A shallow drawer runs out of a 19 inch console. I need the fixed frame round its opening, two height units high (IEC 60297). It closes the gap to the rack and is what the drawer's front shuts against.

Centred on the opening:
- The drawer's body is 432 mm wide and 70 mm high. The moving rails of its slides add 3.8 mm on each side. The fixed rails stay behind the frame.
- The drawer's front plate is 453 x 85.9 mm and closes onto the frame.
- M5 rack threads lie at ±232.5 mm across and ±38.1 mm up and down, in upright steel strips that back the frame from 226 mm outward. The button heads are 9.5 mm wide and must stay clear of the front plate.

It gets knocked each time somebody pushes the drawer shut. Ten a year.

The window's width is caught between two neighbours. Drawer and moving rails need 439.6 mm, and the front plate covers 453 mm. I take 450 mm: the rails pass with 5 mm on each side, and the plate still covers the edge by 1.5 mm. Sideways that is little, but there the frame takes the knocks, because the rack's steel strips back it to within 1 mm of the window. Above and below the plate overlaps by 6 mm, which only covers the gap.

The window is 74 mm high, which gives the drawer 2 mm above and below. In an outline of 482.6 x 88.1 mm this leaves strips only 7 mm high, so the frame is limp until it is screwed to the rack at all four corners. Even then the strips stay soft between the screws: 1 N in the middle of one bends it by about 0.4 mm, so nothing may lean on them.

It is laser-cut from 3 mm aluminium 5052 and powder-coated. The 6 mm rack holes keep 5 mm of metal to the window's corners and 3 mm to the frame's upper and lower edges, and the screws' heads clear the front plate by about 1 mm.

The part in CadQuery (millimetres):

```python
"""Drawer frame."""

import cadquery as cq

UNIT = 44.45
PANEL_W = 482.6
PANEL_T = 3
PANEL_PITCH = 465
RACK_UNITS = {"gauge": 3, "touch": 6, "stop": 2, "blank": 1, "switch": 6, "drawer": 2, "source": 5, "monitor": 4, "breaker": 5}  # from the top
DRAWER_W = 432
DRAWER_H = 70

panel_h = RACK_UNITS["drawer"] * UNIT

panel = (
    cq.Workplane("XY")  # its face lies on z = 0
    .rect(PANEL_W, panel_h - 0.8)
    .extrude(-PANEL_T)
    .edges("|Z")
    .fillet(1.5)
    .faces(">Z")
    .workplane(origin=(0, 0, 0))
    .rarray(PANEL_PITCH, panel_h - 12.7, 2, 2)
    .hole(6)
)

opening = (
    cq.Workplane("XY")
    .rect(DRAWER_W + 18, DRAWER_H + 4)
    .extrude(-PANEL_T)
    .edges("|Z")
    .fillet(2)
)

result = panel.cut(opening)
```
